- Runs on a digit's lead screw in a prosthetic hand and pushes two links that bend the digit. Origin where the screw's axis crosses the links' axis; x along the links' axis.
- Screw: M4 × 0.7, stainless steel, greased.
- Links: 1 mm steel, one a side, from x = 4.8 to 5.8, with 2.53 mm holes. They swing a little as the nut travels.
- Behind the nut, 3.7 mm from the screw's axis, runs a flat 9.2 mm wide; it has to keep the nut from turning. The motor's cover is 4.7 mm in front.
- Room to the sides: 8 mm each way in a finger; in the thumb, a fixed plate stands at x = 7.3 mm on one side.
- Thrust up to 250 N, held for long; travel up to 16 mm at 18 mm/s.
- Yearly need: 600.

The nut is a barrel lying across the screw, 7 mm in diameter and 9.4 mm long. Its side runs along the flat with 0.2 mm to spare, and that length stops it from turning. No separate guide is needed.

Phosphor bronze slides well on stainless steel. About nine threads cross the barrel; 250 N on about 40 mm² of flank make 6 MPa.

The links hang on trunnions of 2.46 mm, a running fit in their holes. Each takes 125 N, 0.6 mm from the barrel's end: 75 N mm on a 2.46 mm pin is 51 MPa of bending.

Grooves of 1.9 mm, starting 5.85 mm from the middle, take E-clips just outside the links. The trunnions end at 7.1 mm.

Barrel, trunnions and grooves are turned from bar. The thread is then drilled and tapped crosswise in a jig.

The part in CadQuery (millimetres):

```python
"""Drive nut. A barrel nut, drawn with the links' axis along z and the screw's along x; its side slides on the flat behind it, and the links hang on its trunnions."""

import cadquery as cq

SCREW_D = 4
NUT_D = 7
NUT_W = 9.4
NUT_EDGE = 0.2
TRUNNION = 2.46
TRUNNION_END = 7.1
CLIP_X = 5.85
CLIP_SLOT = 0.6
CLIP_GROOVE = 1.9

trunnions = (
    cq.Workplane("XY")
    .circle(TRUNNION / 2)
    .extrude(TRUNNION_END, both=True)
    .edges("%CIRCLE and (<Z or >Z)")
    .chamfer(NUT_EDGE)
)
barrel = (
    cq.Workplane("XY")
    .circle(NUT_D / 2)
    .extrude(NUT_W / 2, both=True)
    .edges("%CIRCLE and (<Z or >Z)")
    .chamfer(NUT_EDGE)
)
clip_slot = (
    cq.Workplane("XY")
    .workplane(offset=CLIP_X)
    .circle(TRUNNION)
    .circle(CLIP_GROOVE / 2)
    .extrude(CLIP_SLOT)
)
screw = cq.Workplane("YZ").circle(SCREW_D / 2).extrude(NUT_D, both=True)

nut = (
    barrel.union(trunnions)
    .cut(clip_slot)
    .cut(clip_slot.mirror("XY"))
    .cut(screw)
)

result = nut
```
